The neck is the foremost flexing length of a 100 mm soft caterpillar robot. It is 20 mm long on a line 4.2 mm above the leg tips, and rests bent 54 degrees toward the belly. With the next length it must curl into half of a 32 mm wheel.

From the front face and the leg tips: a head with a groove 1.1 mm high and 2.2 deep, centred 4.1 mm up, is bonded on the front. A yoke 8 mm wide and 3 high, put in from below, bears rearward 3.55 mm back. Its two pulling strands, 0.62 mm thick, run 4 mm apart and 1.6 mm up, with 0.6 N together and 0.78 N at peak. The rear face must join the next length as one piece, 10 mm wide and 6.9 high. A lamp 2.5 by 2 by 1.4 mm sits across that joint on the left flank, 2.6 mm up, under a round clear cover 3.6 mm across that is sunk 0.4 mm into the flank, and fine lamp leads pass along the neck. Ten are needed a year.

With only 0.6 N to bend it, the neck has to be very soft rubber: Shore 10A platinum silicone. It is cast in its bent shape against the cured face of the next length, so the joint needs no glue.

Vee notches divide the belly into wedge legs 4.7 mm apart, and only the back has to bend. The back rises from 5.6 mm at the nose to 6.9 at the rear. The strands run in two 1.5 mm channels. Between them a 1 mm slit, open to the belly, reaches the 4.2 mm line, where leads hardly stretch.

The first leg is hollowed into a pocket 8.1 mm wide, which leaves cheeks of 0.95 mm that hide the yoke, all but its rear corners, which show in the notch. Behind the seat a 2 mm buttress fills half the notch. Channels and slit leave 17.5 mm² of seat, so the peak pull presses with 0.045 MPa. Two tongues, 2 by 1 mm and 0.8 long, locate the head in its groove.

CAD program (CadQuery, mm):

```python
"""Neck, placed as in the whole standing body: X toward the tail, Z up, and the origin at the leg tips at mid-body.
The front face meets the line of the leg tips at about X -33.4, Z -8.2, and there the neck climbs at 67 degrees.
"""

import math
import cadquery as cq

LENGTH = 100
BEND_H = 4.2
HEAD_RISE = 78  # slope of the bending line at the tip of the head
ARCS = [(24, 65), (10, 22), (10, -1), (20, 10), (36, -12)]  # length, and degrees turned toward the belly
WIDTH = 10
FLANK_H = 3
HEIGHTS = [(0, 5.5), (34, 7.3), (66, 7.3), (LENGTH, 6.8)]  # station, height of the back
MID = 47.5
LEG_PITCH = 4.7
LEG_TIP = 2.2
LEG_TIP_R = 1
NOTCH_H = 2.6  # to the point of the vee
NOTCH_R = 0.3
LEGS = [MID + k * LEG_PITCH for k in range(-9, -4)]
NOSE = 4
SEAM = LEGS[-1]  # the neck ends in the middle of this leg
BORE_D = 1.5
COIL_H = 1.6
COIL_Y = 2
SLIT_W = 1
SEAT = LEGS[0] + LEG_PITCH / 2
SEAT_W = 8
SEAT_H = 3
BUTTRESS_L = 2
PLAY = 0.1
TONGUE_H = 4.1  # two tongues on the nose enter the groove in which the head marker's leads lie
TONGUE_T = 1
TONGUE_W = 2
TONGUE_L = 0.8
MARKER_H = 2.6
EMITTER_L = 2.5  # subminiature T-3/4 package
EMITTER_W = 2
EMITTER_T = 1.4
JOINT_L = 3.5  # room for the solder joints on both pins
JOINT_W = 1.2
LEAD_ROOM = 0.3  # beside the emitter, for the lead of its further pin
COVER_R = 1.8
COVER_SEAT = 0.4


def on_line(s, h, y=0):
    """The frame at a station, from the tip of the head."""
    x, z, slope = 0, 0, HEAD_RISE
    for arc in ARCS:
        length, turn = arc
        run = s if arc is ARCS[-1] else min(s, length)
        turned = turn * run / length
        chord = 2 * run / math.radians(turned) * math.sin(math.radians(turned / 2)) if turned else run
        x += chord * math.cos(math.radians(slope - turned / 2))
        z += chord * math.sin(math.radians(slope - turned / 2))
        slope, s = slope - turned, s - run
    return cq.Location((x, y, z), (0, 1, 0), -slope) * cq.Location((0, 0, h - BEND_H))


BODY_PLACE = cq.Location(on_line(MID, 0).toTuple()[0])


def station(s, h=0, y=0):
    return BODY_PLACE.inverse * on_line(s, h, y)


def height(s):
    (a, first), (b, second) = next(pair for pair in zip(HEIGHTS, HEIGHTS[1:]) if s <= pair[1][0])
    return first + (second - first) * (1 - math.cos(math.pi * (s - a) / (b - a))) / 2


def across(frame):
    """The plane square to a frame's X; its own x is the frame's Y."""
    return cq.Plane(frame * cq.Plane.named("YZ").location)


def side(frame):
    """A frame's XZ plane, seen from the markers' side."""
    return cq.Plane(frame * cq.Plane.named("XZ").location)


def dome(s, bottom):
    """The body's section at a station."""
    half = WIDTH / 2
    return (
        cq.Workplane(across(station(s)))
        .moveTo(-half, FLANK_H)
        .lineTo(-half, bottom)
        .lineTo(half, bottom)
        .lineTo(half, FLANK_H)
        .ellipseArc(half, height(s) - FLANK_H, 0, 180)
        .close()
        .val()
    )


def belly():
    """The air under the legs."""
    def at(s, h, along=0):
        x, _, z = (station(s, h) * cq.Location((along, 0, 0))).toTuple()[0]
        return x, z

    def near(spots):
        return lambda e: any(math.hypot(e.Center().x - x, e.Center().z - z) < 0.01 for x, z in spots)

    vees = [(at(a, 0, LEG_TIP / 2), at((a + b) / 2, NOTCH_H), at(b, 0, -LEG_TIP / 2)) for a, b in zip(LEGS, LEGS[1:])]
    front, rear = at(LEGS[0], 0, -LEG_PITCH), at(LEGS[-1], 0, LEG_PITCH)
    below = min(front[1], rear[1]) - NOTCH_H
    outline = [front, *[spot for vee in vees for spot in vee], rear, (rear[0], below), (front[0], below)]
    return (
        cq.Workplane("XZ", origin=(0, WIDTH, 0))
        .polyline(outline)
        .close()
        .extrude(2 * WIDTH)
        .edges("|Y")
        .filter(near([spot for vee in vees for spot in vee[::2]]))
        .fillet(LEG_TIP_R)
        .edges("|Y")
        .filter(near([vee[1] for vee in vees]))
        .fillet(NOTCH_R)
    )


# The domed back, lofted over the whole body and parted at the seam
steps = 32
stations = [NOSE + (LENGTH - NOSE) * k / steps for k in range(steps + 1)]
back = cq.Workplane(obj=cq.Solid.makeLoft([dome(s, -LEG_TIP_R) for s in stations]))
beyond = cq.Workplane(cq.Plane(station(SEAM))).box(2 * LENGTH, 2 * LENGTH, 2 * LENGTH, centered=(False, True, True))
neck = back.cut(beyond).cut(belly())

# Buttress behind the front seat
buttress = cq.Workplane(cq.Plane(station(SEAT, COIL_H))).box(
    BUTTRESS_L, SEAT_W + PLAY, SEAT_H, centered=(False, True, True)
)
neck = neck.union(buttress)

# Coil channels and slit follow the neck's bend
bend_length, bend_turn = ARCS[0]
bend_axis_h = BEND_H - bend_length / math.radians(bend_turn)
bend_axis = (0, bend_axis_h), (1, bend_axis_h)
ahead = across(station(NOSE - 1))
for y in (-COIL_Y, COIL_Y):
    neck = neck.cut(cq.Workplane(ahead).moveTo(y, COIL_H).circle(BORE_D / 2).revolve(bend_turn, *bend_axis))
slit = (
    cq.Workplane(ahead)
    .moveTo(0, (BEND_H - NOTCH_H) / 2)
    .rect(SLIT_W, BEND_H + NOTCH_H)
    .revolve(bend_turn, *bend_axis)
)
neck = neck.cut(slit)

# Yoke pocket in the first leg, between its cheeks, and open to the belly
yoke_pocket = cq.Workplane(
    cq.Plane(station(SEAT, COIL_H) * cq.Location((-LEG_PITCH / 2, 0, -SEAT_H / 2)))
).box(LEG_PITCH, SEAT_W + PLAY, 2 * SEAT_H)
neck = neck.cut(yoke_pocket)

# The seat of a cover, and the pocket of its emitter, with room for its solder joints and for one lead to pass beside it
marker_pocket = (
    cq.Workplane(side(station(SEAM, MARKER_H, COVER_SEAT - WIDTH / 2)))
    .circle(COVER_R)
    .extrude(2 * COVER_SEAT)
    .moveTo(0, 0)
    .rect(EMITTER_L, EMITTER_W)
    .extrude(-EMITTER_T)
    .moveTo(0, 0)
    .slot2D(JOINT_L, JOINT_W)
    .extrude(-EMITTER_T)
    .moveTo(0, EMITTER_W / 2)
    .slot2D(EMITTER_L - 2 * LEAD_ROOM, 2 * LEAD_ROOM)
    .extrude(-EMITTER_T)
)
neck = neck.cut(marker_pocket)

# Tongues on the nose
tongues = (
    cq.Workplane(across(station(NOSE, TONGUE_H)))
    .pushPoints([(-COIL_Y, 0), (COIL_Y, 0)])
    .rect(TONGUE_W, TONGUE_T)
    .extrude(-TONGUE_L)
)

result = neck.union(tongues)
```
